The lowest member of a mobile robot base for 400 kg; all uprights of its welded frame stand on it. Datum: the ground under the middle of the drive axle, x across, y along.

- Underside 20 mm above ground.
- Casters swivel through it at x ±200, y ±348, each sweeping 119 mm diameter. Their screws go in from below.
- Drive wheels, 150 x 45, at x ±262. Motors, 82 mm in diameter from x ±61 outwards and 70 mm from there in to x ±19, axis 75 mm up, move 9 mm up and down. Swing arms at x ±200 hang to 21 mm near the axle.
- Uprights 4 to 8 mm thick, with 24 mm tabs: outer faces at x ±134 (tabs at y ±300 and ±402), ±173 (y ±120 and ±245) and ±235 (y ±232); cross walls at y -280, 54 and 280 (tabs at x ±90).
- Posts 35 x 25 at x ±150.5, y ±208.
- Bumper rails follow its ends: y ±464, x ±279, corner facets at x + y = 651.
- Side plates stand against its long edges at x ±287. Four screws of the outer shell reach these edges with their tips: at x 287, y -90 and -190, and at x -287, y 90 and 190.
- Threads for what is screwed on top, drawn at full diameter: M5 for two mounting plates at x ±104, y -258 and -120, at x ±116, y -415, and at x 116 and -54, y -295; M5 for the feet of the end panels at x ±102, y ±435; M6 for two rubber buffers at x ±200, y 82.
- Each of four wheel pivots loads it with up to 2.9 kN.
- 200 a year.

The plate has to locate seventeen uprights and still let six wheels through. I laser-cut it from 8 mm S355, since a cutter makes any number of slots in one setting.

All 26 tab slots have one size, 8.2 x 24.2 mm. Thinner plates lie against one side of their slot, so the position stays defined. The four posts pass right through slots with 0.1 mm of play on each side.

The caster wells are 128 mm wide, 4.5 mm clear of the sweep, and the caster screws are reached through them. This leaves a rim of only 9 mm at the corner facets.

The cut-out at the axle is stepped: full width for the wheels, narrower for the arms, and a 44 mm slot for the motors. A motor at the bottom of its travel reaches 25 mm above ground, below the plate's top at 28, so it needs that slot. A bridge 110 mm wide remains in the middle. The motors' 70 mm ends lie over it and come down to 75 - 35 - 9 = 31 mm, which leaves 3 mm.

The model, in CadQuery:

```python
"""Floor plate."""

import math
import cadquery as cq

LENGTH = 958.2
WIDTH = 588
CLEARANCE = 20
END = 473  # the outer shell's end wall, at its foot
FACET_X, FACET_ANGLE = 146, 20  # the end wall turns here into its first facet
CORNER = 663.5  # x + y on the shell's 45 degree facet
BLENDS = (60, 60, 50)  # radii between end wall, facets and side
WALL = 3
DRAFT = 1
ARCH_R = 76
NOTCH_Y = (256, 288)
SCREWS_A = [(-94, 141.5), (-90, 29.5), (-190, 29.5)]  # y and z of the shell's screws on the +x side; the other side has them half a turn round
BUMPER_T = 15
BOSS_Y = 208
FLOOR_T = 8
FLOOR_Z = CLEARANCE + FLOOR_T
WEB_X = 168
WEB_T = 5
TUB_Y = 280
TAB = 24
TAB_PLAY = 0.1
CHANNEL_TABS, BULKHEAD_TAB, PARTITION_TABS = (-245, -120, 120, 245), 90, (300, 402)
MIDDLE_Y = 54
PARTITION_X = 130
PARTITION_T = 4
POST = (35, 25)
THICK = 8
SIDE_T = 4
WHEEL_W = 45
TRACK = 524
CASTER_X = 200
CASTER_Y = 348
CASTER_WELL = 128
PIVOT_Y = -232
ARM_T = 15
CLEVIS = 2 * (CASTER_X - WEB_X - WEB_T)
BUFFER_Y = 82
WHEEL_IN = TRACK / 2 - WHEEL_W / 2
ARM_IN = CASTER_X - ARM_T / 2
COVER_FLANGE = 61
INSERT_FOOT = [(102, -435), (-102, -435)]
DRIVE_PLATE_SCREWS = [(x, y) for x in (104, -104) for y in (-258, -120)]
POWER_PLATE_SCREWS = [(116, -415), (-116, -415), (116, -295), (-54, -295)]
LEAN = math.tan(math.radians(DRAFT))


def outline(plane, corners):
    """A polygon on that workplane; the third number of each corner is its radius."""
    points = [cq.Vector(*c[:2]) for c in corners]
    for i, (here, corner) in enumerate(zip(points, corners)):
        u = (points[i - 1] - here).normalized()
        v = (points[(i + 1) % len(points)] - here).normalized()
        radius, half = corner[2], u.getAngle(v) / 2
        leg = radius / math.tan(half)
        start, end = here + u * leg, here + v * leg
        middle = here + (u + v).normalized() * (radius / math.sin(half) - radius)
        plane = plane.lineTo(start.x, start.y) if i else plane.moveTo(start.x, start.y)
        plane = plane.threePointArc((middle.x, middle.y), (end.x, end.y))
    return plane.close()


def flipped(corners):
    return [(-c[0], *c[1:]) for c in reversed(corners)]


def both_sides(half):
    return half + flipped(half)


def all_round(quarter):
    """The whole outline from the quarter that runs from the y axis to the x axis."""
    return both_sides(quarter + [(c[0], -c[1], *c[2:]) for c in reversed(quarter)])


def plan_corners(inset, side):
    """The shell's corners in plan at +x and -y, so far inside its outer face, for a side wall at that x."""
    end, diagonal = END - inset, CORNER - inset * math.sqrt(2)
    first = FACET_X - inset * math.tan(math.radians(FACET_ANGLE / 2))
    second = first + (diagonal - first - end) / (1 - math.tan(math.radians(FACET_ANGLE)))
    return [(first, -end, BLENDS[0] - inset), (second, second - diagonal, BLENDS[1] - inset), (side, side - diagonal, BLENDS[2] - inset)]


BUMPER_INSET = END - LENGTH / 2
RAIL_INSET, RAIL_X = BUMPER_INSET + BUMPER_T, WIDTH / 2 - BUMPER_T
FLOOR_X = WIDTH / 2 - WALL - SIDE_T - FLOOR_T * LEAN - 0.1
BUFFERS = both_sides([(CASTER_X, BUFFER_Y)])
POST_X = WEB_X - POST[0] / 2
FOOT_SCREWS = INSERT_FOOT + [(-x, -y) for x, y in INSERT_FOOT]
CHEEK_X = CASTER_X + CLEVIS / 2
SLOT = (THICK + 2 * TAB_PLAY, TAB + 2 * TAB_PLAY)


def slots(face, ys):
    """The slots, left and right, for the tabs of plates whose outer face lies at that x."""
    return [(k * (face - THICK / 2), y) for k in (1, -1) for y in ys]


ends = [(x, -y, r) for x, y, r in plan_corners(RAIL_INSET, RAIL_X)]
flank = [(RAIL_X, NOTCH_Y[0] - 3, 2), (FLOOR_X, NOTCH_Y[0] - 3, 2), (FLOOR_X, ARCH_R + 6, 2), (WHEEL_IN - 4, ARCH_R + 6, 5),
         (WHEEL_IN - 4, 66, 3), (ARM_IN - 6, 66, 10), (ARM_IN - 6, 22, 10), (COVER_FLANGE - 6, 22, 10)]  # the motor dips into this slot
floor = (
    outline(cq.Workplane("XY", origin=(0, 0, CLEARANCE)), all_round(ends + flank))
    .extrude(FLOOR_T)
    .rarray(2 * CASTER_X, 2 * CASTER_Y, 2, 2)
    .circle(CASTER_WELL / 2)
    .cutThruAll()
    .pushPoints(DRIVE_PLATE_SCREWS + POWER_PLATE_SCREWS + FOOT_SCREWS)
    .circle(2.5)
    .cutThruAll()
    .pushPoints(BUFFERS)
    .circle(3)
    .cutThruAll()
    .pushPoints(slots(WEB_X + WEB_T, CHANNEL_TABS) + slots(CHEEK_X + THICK, [PIVOT_Y, -PIVOT_Y])
                + slots(PARTITION_X + PARTITION_T, [k * y for k in (1, -1) for y in PARTITION_TABS]))
    .rect(*SLOT)
    .cutThruAll()
    .pushPoints([(x, y) for x in (BULKHEAD_TAB, -BULKHEAD_TAB) for y in (THICK / 2 - TUB_Y, MIDDLE_Y + THICK / 2, TUB_Y - THICK / 2)])
    .rect(SLOT[1], SLOT[0])
    .cutThruAll()
    .rarray(2 * POST_X, 2 * BOSS_Y, 2, 2)
    .rect(POST[0] + 2 * TAB_PLAY, POST[1] + 2 * TAB_PLAY)
    .cutThruAll()
    .pushPoints([(k * FLOOR_X, k * y) for y, z in SCREWS_A if z < FLOOR_Z + 4 for k in (1, -1)])
    .circle(4.5)  # room behind the lowest shell screws
    .cutThruAll()
)

result = floor
```
